The valves and electronics of a spray tunnel ride on its moving carriage. They need a shelf.

Datum: the carriage's vertical front face, 132 wide, which ends below at z -32; y forward from it, x from its middle, z from the shelf's top.
- Electronics, 0.4 kg: M5 screws at x ±25, y 10.5 and 88.5. Two plugs, 10 across, leave its underside at x ±15, y 49.5.
- Valve block, 0.45 kg: M5 screws at x ±25, y 111.5 and 169.5.
- The foot of a cable-chain carrier stands on top at y 98.5, from x -14 to 46. It brings the chain's end and its hoses.
- In the face below are a bolt at x 0 and a switch 17 across at x -36, both at z -18. Both must stay within reach.
- Shocks from driving; crop spray and washing.
- 12 a year.

The shelf sticks out 176 mm from one face and shakes with the carriage, so it needs depth where it is held. I fold it as a channel, open below, from 3.04 mm 304. Its side flanges are 28 mm deep at the carriage and taper to 16 mm at the free end, where there is little left to bend. The rear edges of top and flanges are welded to the face.

The flanges stand 104 mm apart inside. The switch reaches to x -44.5, so it has 7.5 mm beside it, and the open underside leaves way for a hand and a spanner.

The screws go into eight clinch nuts, so nobody has to hold loose nuts under here. A slot of 52 by 22 mm lets both plugs through with 6 mm to spare round them.

Its sheet is also thick enough for the chain carrier to be welded on without burning through.

The model, in build123d:

```python
"""Crown tray. The brief's datum lies at x 0, y 81.52, z 1754 here; the axes point the same way."""

import math
from itertools import combinations
from build123d import *

RIGHT, FORE, UP = Vector(1, 0, 0), Vector(0, 1, 0), Vector(0, 0, 1)
LEFT, AFT, DOWN = -RIGHT, -FORE, -UP
SIDES = (1, -1)
CORNERS = [(side, end) for side in SIDES for end in SIDES]
CUT = Mode.SUBTRACT


def spot(point, way=UP, across=None):
    """A place whose z points along way, and whose x points across."""
    return Plane(origin=point, x_dir=across, z_dir=way).location


def within(frames, places):
    return [frame * place for frame in frames for place in places]


def grid(x, y, z=0):
    return [Pos(i * x, j * y, z) for i, j in CORNERS]


def edges_of(corners):
    return list(zip(corners, [*corners[1:], corners[0]]))


def normal_of(corners):
    return sum((a.cross(b) for a, b in edges_of(corners)), Vector()).normalized()


def inset(corners, amounts):
    """A flat polygon with its edges moved inward, all by one amount or each by its own."""
    corners = [Vector(c) for c in corners]
    amounts = amounts if isinstance(amounts, list) else [amounts] * len(corners)
    inward = [normal_of(corners).cross(b - a).normalized() for a, b in edges_of(corners)]
    moved = []
    for k, corner in enumerate(corners):
        m, n, p, q = inward[k - 1], inward[k], amounts[k - 1], amounts[k]
        cosine = m.dot(n)
        moved.append(corner + (m * (p - q * cosine) + n * (q - p * cosine)) / (1 - cosine ** 2))
    return moved


T_FRAME = 3.04
T_PLATE = 4.76
BEND_RATIO, SEAM = 1.3, 0.25  # inside radius in thicknesses; half the gap of a folded corner
CLINCH = {4: 5.4, 5: 6.4, 6: 8.7}
HULL_Z = 140
DECK_Z = 480
FLOOR_Z = HULL_Z + T_PLATE
BATTERIES = [Pos(side * 98, 380, FLOOR_Z) for side in SIDES]
MAST_REAR = -594
MAST_D = 50.8
MAST_Y = MAST_REAR + MAST_D / 2
SHOE_T = 7
SHOE_PLAY = 0.5
GUIDE_HALF = MAST_D / 2 + SHOE_T + SHOE_PLAY
PANEL_Y = MAST_Y + GUIDE_HALF + 2 * T_FRAME
SHIFT = -436
CROWN = Pos(2 * SHIFT, -863, 0)
CROWN_IN = 72
TRAY_Z = 1754
TRAY_X = 52
TRAY_FRONT = 258


def on_panel(x, z):
    return spot((x, PANEL_Y, z), FORE, LEFT)


FOOT_T = 4
UNITS = {
    "Motor controller": ((100, 150, 55), (59, 55), [spot((side * 350, end * 330, DECK_Z), UP, RIGHT * end) for side, end in CORNERS], {
        "motor": ("M23 6", (0, -52, 55), UP), "encoder": ("M12 8", (0, -12, 55), UP), "power": ("SB50", (0, 56, 55), UP),
        "can_a": ("M12 5", (30, 20, 55), UP), "can_b": ("M12 5", (-30, 20, 55), UP)}),
    "Power unit": ((320, 105, 110), (169, 35), [Pos(0, 466, DECK_Z)], {
        **{f"pack{k}": ("lead", (place.position.X, 0, 0), DOWN) for k, place in enumerate(BATTERIES, 1)},
        **{f"drive{k}": ("SB50", (side * 130, end * 26, 110), UP) for k, (side, end) in enumerate(CORNERS, 1)},
        "converter": ("M17 3", (65, 0, 110), UP), "coils": ("M12 8", (25, 0, 110), UP), "fans": ("M17 4", (-20, 0, 110), UP), "charge": ("M23 6", (-70, 0, 110), UP),
        "bus": ("M12 5", (2, -34, 110), UP)}),
    "Computer": ((110, 170, 70), (64, 65), [Pos(-335, 0, DECK_Z)], {
        "gnss1": ("SMA", (35, -65, 70), UP), "gnss2": ("SMA", (0, -65, 70), UP), "radio": ("SMA", (-35, -65, 70), UP),
        "can1": ("M12 5", (35, -22, 70), UP), "can2": ("M12 5", (0, -22, 70), UP), "safety": ("M12 4", (-35, -22, 70), UP),
        "power": ("M12 power 4", (35, 22, 70), UP), "can3": ("M12 5", (0, 22, 70), UP), "scanner": ("M12 8", (-35, 22, 70), UP),
        "camera1": ("M12 8", (20, 62, 70), UP), "camera2": ("M12 8", (-20, 62, 70), UP)}),
    "Converter": ((130, 100, 65), (74, 35), [Pos(335, -48, DECK_Z)], {
        "input": ("M17 3", (-40, 25, 65), UP), "computer": ("M12 power 4", (0, 25, 65), UP), "relay": ("M12 4", (40, 25, 65), UP),
        "spray": ("M12 power 4", (-22, -25, 65), UP), "driver": ("M12 power 4", (22, -25, 65), UP)}),
    "Safety relay": ((162, 75, 45), (90, 25), [Pos(319, 58, DECK_Z)], {
        "aerial": ("SMA", (-64, -18, 45), UP), "reset": ("M12 4", (-32, -18, 45), UP), "power": ("M12 4", (0, -18, 45), UP), "tunnel": ("M12 4", (32, -18, 45), UP), "computer": ("M12 4", (64, -18, 45), UP),
        "field": ("M12 8", (-64, 18, 45), UP), "bumper": ("M12 4", (-32, 18, 45), UP), "coils": ("M12 8", (0, 18, 45), UP), "stop2": ("M12 4", (32, 18, 45), UP), "stop1": ("M12 4", (64, 18, 45), UP)}),
    "Axis driver": ((96, 110, 70), (25, 71), [on_panel(108, 830)], {
        "power": ("M12 power 4", (30, -55, 52), AFT), "can": ("M12 5", (10, -55, 22), AFT), "stop": ("M12 4", (-38, -55, 52), AFT),
        "tunnel": ("M12 8", (28, 55, 52), FORE), "shift": ("M17 6", (-8, 55, 52), FORE), "lift": ("M12 5", (-38, 55, 52), FORE),
        "lamp1": ("M8 3", (11, 55, 20), FORE), "lamp2": ("M8 3", (-11, 55, 20), FORE), "jog": ("M8 3", (-36, 55, 20), FORE)}),
    "Pump": ((100, 190, 100), (25, 112), [on_panel(-55, 500)], {
        "tank": ("fitting", (-22, 48, 100), UP), "bypass": ("fitting", (-32, 80, 100), UP), "stir": ("fitting", (28, 78, 100), UP), "line": ("fitting", (0, 95, 75), FORE),
        "power": ("M12 power 4", (26, 95, 30), FORE), "sensor": ("M8 3", (-26, 95, 30), FORE)}),
    "Return pump": ((90, 190, 85), (25, 112), [on_panel(55, 500)], {
        "tank": ("fitting", (0, 60, 85), UP), "line": ("fitting", (0, 95, 68), FORE), "power": ("M12 power 4", (26, 95, 30), FORE)}),
    "Valve block": ((70, 46, 70), (25, 29), [CROWN * Pos(0, 222, TRAY_Z)], {
        "feed": ("fitting", (35, -11, 58), RIGHT), "return": ("fitting", (35, 11, 58), RIGHT), "coils": ("M8 6", (-35, 0, 58), LEFT),
        **{f"{name}{k}": ("fitting", (side * 35, y, 32), RIGHT * side) for k, side in enumerate(SIDES, 1) for name, y in (("spray", -11), ("sump", 11))}}),
    "Tunnel node": ((70, 66, 56), (25, 39), [CROWN * Pos(0, 131, TRAY_Z)], {
        "power": ("M12 power 4", (35, 20, 18), RIGHT), "bus": ("M12 8", (35, 20, 44), RIGHT), "valves": ("M8 6", (-35, 20, 44), LEFT), "trip": ("M8 4", (-35, 20, 18), LEFT),
        **{f"fan{k}": ("M12 power 4", (side * 35, -14, 42), RIGHT * side) for k, side in enumerate(SIDES, 1)},
        **{f"stop{k}": ("M8 4", (side * 35, -14, 19), RIGHT * side) for k, side in enumerate(SIDES, 1)},
        **{f"leg{k}": ("M8 4", (side * 15, 0, 0), DOWN) for k, side in enumerate(SIDES, 1)}}),
}
UNIT_SCREWS = {name: within(places, grid(*feet, FOOT_T)) for name, (_, feet, places, _) in UNITS.items()}


def rounded_path(points, closed):
    """Lines through (x, y) points, with an arc at each corner that has a radius as its third number."""
    flat, stops = [Vector(p[0], p[1]) for p in points], []
    for k, (point, corner) in enumerate(zip(points, flat)):
        if len(point) < 3:
            stops.append([corner])
            continue
        a, b = (flat[k - 1] - corner).normalized(), (flat[(k + 1) % len(flat)] - corner).normalized()
        half, radius = math.radians(a.get_angle(b)) / 2, point[2]
        reach = radius / math.tan(half)
        stops.append([corner + a * reach, corner + (a + b).normalized() * (radius / math.sin(half) - radius), corner + b * reach])
    lines = [Edge.make_line(a[-1], b[0]) for a, b in edges_of(stops)[:None if closed else -1] if (a[-1] - b[0]).length > 1e-6]
    return lines + [Edge.make_three_point_arc(*stop) for stop in stops if len(stop) == 3]


def outline(points, plane=Plane.XY):
    """A closed sketch that faces the way its plane does."""
    anticlockwise = normal_of([Vector(p[0], p[1]) for p in points]).Z > 0
    face = Face(Wire(rounded_path(points if anticlockwise else points[::-1], True)))
    return plane.location * (face if face.normal_at().Z > 0 else -face)


def overlap(edge, other):
    """The stretch that two edges share along one line, measured on the first; None if they share none."""
    way = (edge[1] - edge[0]).normalized()
    low, high = sorted((p - edge[0]).dot(way) for p in other)
    low, high = max(low, 0), min(high, (edge[1] - edge[0]).length)
    return (low, high) if high - low > 1 and all((p - edge[0]).cross(way).length < 1e-4 for p in other) else None


def fold(t, metal_side, *facets):
    """Sheet-metal feature: a base facet and its flanges. Each flange hangs on an earlier facet by its first edge; other shared edges are open seams."""
    facets, radius = [[Vector(c) for c in facet] for facet in facets], BEND_RATIO * t
    if normal_of(facets[0]).dot(metal_side) < 0:
        facets[0].reverse()
    hinges = []
    for k, facet in enumerate(facets[1:], 1):
        parent, number, edge = next((i, j, e) for i in range(k) for j, e in enumerate(edges_of(facets[i])) if overlap(e, facet[:2]))
        if (edge[1] - edge[0]).dot(facet[1] - facet[0]) > 0:
            facet[:] = [facet[1], facet[0], *facet[:1:-1]]
        hinges.append((parent, number, k, (edge[1] - edge[0]).normalized()))
    normals, trims = [normal_of(f) for f in facets], [[0] * len(f) for f in facets]
    for (i, m, a), (j, n, b) in combinations([(i, m, e) for i, f in enumerate(facets) for m, e in enumerate(edges_of(f))], 2):
        if overlap(a, b):
            trims[i][m] = trims[j][n] = SEAM
    bends = []
    for parent, number, child, way in hinges:
        angle = normals[parent].get_angle(normals[child])
        convex = normals[parent].cross(normals[child]).dot(way) > 0
        trims[parent][number] = trims[child][0] = (radius if convex else radius + t) * math.tan(math.radians(angle / 2))
        bends.append((angle, -radius if convex else radius + t, way if convex else -way))
    flats = [inset(f, trim) for f, trim in zip(facets, trims)]
    solids = [Solid.extrude(Face(Wire.make_polygon(f)), n * t) for f, n in zip(flats, normals)]
    for (parent, number, child, way), (angle, centre, about) in zip(hinges, bends):
        (start, end), normal = edges_of(flats[parent])[number], normals[parent]
        a = start + way * max((flats[child][1] - start).dot(way), 0)
        b = end + way * min((flats[child][0] - end).dot(way), 0)
        solids.append(Solid.revolve(Face(Wire.make_polygon([a, b, b + normal * t, a + normal * t])), angle, Axis(a + normal * centre, about)))
    add(solids[0].fuse(*solids[1:], tol=1e-5))


def oblong(x0, x1, y0, y1, radius=0, plane=Plane.XY):
    return outline([(x, y, radius)[:3 if radius else 2] for x, y in ((x0, y0), (x1, y0), (x1, y1), (x0, y1))], plane)


def centred(w, h, radius=0, plane=Plane.XY):
    return oblong(-w / 2, w / 2, -h / 2, h / 2, radius, plane)


def holes(places, d, reach=15):
    """Holes along each place's z, reaching so far to both sides of it."""
    with Locations(*places):
        Cylinder(d / 2, 2 * reach, mode=CUT)


def across(a, b):
    """The facet between an edge on the right and its mirror image, from a's side to b's."""
    a, b = Vector(a), Vector(b)
    return [(-a.X, a.Y, a.Z), a, b, (-b.X, b.Y, b.Z)]


def pair(facet):
    """A facet on the right and its mirror image."""
    return facet, [(-c.X, c.Y, c.Z) for c in map(Vector, facet)]


rear, under = CROWN_IN + 2 * T_PLATE, TRAY_Z - T_FRAME
local = CROWN.inverse()
with BuildPart() as tray:
    fold(T_FRAME, UP, across((TRAY_X, rear, under), (TRAY_X, TRAY_FRONT, under)), *pair([(TRAY_X, rear, under), (TRAY_X, TRAY_FRONT, under), (TRAY_X, TRAY_FRONT, under - 16), (TRAY_X, rear, under - 28)]))
    holes(within([local], UNIT_SCREWS["Valve block"] + UNIT_SCREWS["Tunnel node"]), CLINCH[5], 8)
    extrude(centred(52, 22, 10, Plane(local * UNITS["Tunnel node"][2][0])), -T_FRAME, mode=CUT)

result = tray.part
```
